- This part clamps a ported head on the neck of a waste canister. It must turn freely while the head and its hoses stand still.
- Datum: the neck's rim, heights upward.
- Neck: S60 thread, 60 outside, 54 core, pitch 6, from -16.9 to -1.5, then a lead-in. A wide face lies at -21.5 and must not be touched.
- Head: a 50 mm journal passes up through this part. A collar, 52 across, has its underside at 9.1 and is lifted by this part on undoing. End play: 0.3 to 1.
- A thrust ring on the journal takes the clamp load on a 30° cone, 52.4 across at 4.5 and 50.5 across at 5.05.
- Closed by bare or gloved hand with 2.5 N m, which gives 450 N of clamp.
- Outside the vapour seal; occasional splashes, 0 to 80 °C.
- 2,000 a year.

Since this part sees only splashes, it can be a stiff moulding: glass-filled PP, with the thread formed on a collapsible core.

The flange's hole is 50.5 at the cone and narrows to 50.4 at the top, so the journal has 0.2 to 0.25 of play all round. Its underside copies the ring's 30° cone, which presses the ring inward as well as down. The flange is about 3.2 thick at the hole and ends 8.3 above the rim, 0.8 short of the collar. That is the end play.

Thread runs over 15.5 mm, about 2.6 turns. The skirt ends 18.5 below the rim, 3 clear of the face beneath, so it cannot bottom before the head is clamped.

At 69 mm across, 2.5 N m takes about 36 N at each side. Six pockets leave ribs for the fingers. They open toward the top, and the outside has 1.5° of draft, so the mould needs no slides there. About 2 mm of wall remains between pocket and thread.

The part in build123d (millimetres):

```python
"""Nut, upright, with z = 0 at the skirt's lower end, 18.5 below the neck's rim."""

from math import hypot, radians, tan
from build123d import *

S60 = (60, 6)
NUT_D, NUT_H, NUT_DRAFT = 69, 26.8, 1.5
NUT_FLAT_D, NUT_SLOPE = 53, 9
NUT_DEPTH, NUT_HOLE, NUT_MOUTH_D, NUT_MOUTH_H = 23, 50.5, 62, 1.5
NUT_THREAD_TOP, NUT_ROOF_D = 17, 58
RIB_ROUND, POCKET_ROUND = 0.4, 0.8
POCKETS = [(29, 2, 3.2, 3.2, 0.5, [(0, 40), (28, 45.5)]),
           (-29, 2, 3.2, 3.2, 1.2, [(0, 26), (22, 32.5), (24.6, 43), (28, 45.5)]),
           (90, 2.5, 16, 5, 0, [(0, 45), (28, 55)])]  # the long pairs are 0.5 shallower, for a wall over the thread
RING_D = 52.4
RING_CONE = 30


def slope(degrees):
    return tan(radians(degrees))


def thrust_z(d):
    """The height of the cone on which the nut presses the thrust ring."""
    return (RING_D - d) / 2 * slope(RING_CONE)


def section(*points):
    """Half a section about z, from (diameter, height) corners."""
    with BuildSketch(Plane.XZ) as sketch:
        Polygon(*[(d / 2, z) for d, z in points], align=None)
    return sketch.sketch


def turned(*points):
    with BuildPart() as body:
        revolve(section(*points), Axis.Z)
    return body.part


def ring_edges(body, *circles):
    """The circular edges at these (diameter, height) places."""
    return [e for e in body.edges().filter_by(GeomType.CIRCLE) for d, z in circles if abs(2 * e.radius - d) + abs(e.arc_center.Z - z) < 0.01]


def nut_d(z):
    return NUT_D - 2 * z * slope(NUT_DRAFT)


def shoulder_z(d):
    return NUT_H - (d - NUT_FLAT_D) / 2 * slope(NUT_SLOPE)


def grip_pocket(depth, foot, ramp, step, rows):
    """A pocket between two ribs, toward -y: a ramp, a drafted floor, and a step in the shoulder that runs out toward the hole."""
    floor_d, out_d, top = nut_d(NUT_H) - 2 * depth, nut_d(foot) + 2 * depth, NUT_H + 1
    inner = [(NUT_FLAT_D, NUT_H), (floor_d, shoulder_z(floor_d) - step)] if step else [(floor_d, NUT_H)]
    with BuildPart() as pocket:
        for z, width in rows:
            with BuildSketch(Plane.XY.offset(z)):
                Polygon((0, 0), (-NUT_D * slope(width / 2), -NUT_D), (NUT_D * slope(width / 2), -NUT_D), align=None)
        loft(ruled=True)
        add(turned(*inner, (nut_d(foot + ramp) - 2 * depth, foot + ramp), (out_d, foot - ramp), (out_d, top), (inner[0][0], top)), mode=Mode.INTERSECT)
    return pocket.part


def pocket_corners(nut):
    """The inside corners along the sides and the foot of each pocket's floor."""
    return [e for e in nut.edges() if e.length > 4.5 and 1 < e.center().Z < NUT_DEPTH + 1
            and all(S60[0] + 1 < 2 * hypot(v.X, v.Y) < nut_d(v.Z) - 3 for v in e.vertices())]


def nut_inside():
    """The lead-in, the S60 thread and its run-out, and the cone and hole of the flange."""
    return [(NUT_MOUTH_D, 0), (S60[0], NUT_MOUTH_H), (S60[0], NUT_THREAD_TOP), (NUT_ROOF_D, NUT_DEPTH), (RING_D, NUT_DEPTH),
            (NUT_HOLE, NUT_DEPTH + thrust_z(NUT_HOLE)), (NUT_HOLE - 0.1, NUT_H)]


edge_d = nut_d(shoulder_z(nut_d(NUT_H)))
with BuildPart() as nut:
    add(turned((0, 0), (0, NUT_H), (NUT_FLAT_D, NUT_H), (edge_d, shoulder_z(edge_d)), (NUT_D, 0)))
    for bearing, *sizes in POCKETS:
        with PolarLocations(0, 2, bearing):
            add(grip_pocket(*sizes), mode=Mode.SUBTRACT)
    fillet(pocket_corners(nut), POCKET_ROUND)
    ribs = max(nut.faces().filter_by(GeomType.CONE), key=lambda face: face.bounding_box().size.X)
    fillet(ribs.edges().filter_by(GeomType.BSPLINE) + ring_edges(nut, (edge_d, shoulder_z(edge_d))), RIB_ROUND)
    add(turned((0, 0), *nut_inside(), (0, NUT_H)), mode=Mode.SUBTRACT)
    fillet(ring_edges(nut, (NUT_ROOF_D, NUT_DEPTH)), POCKET_ROUND)

result = nut.part
```
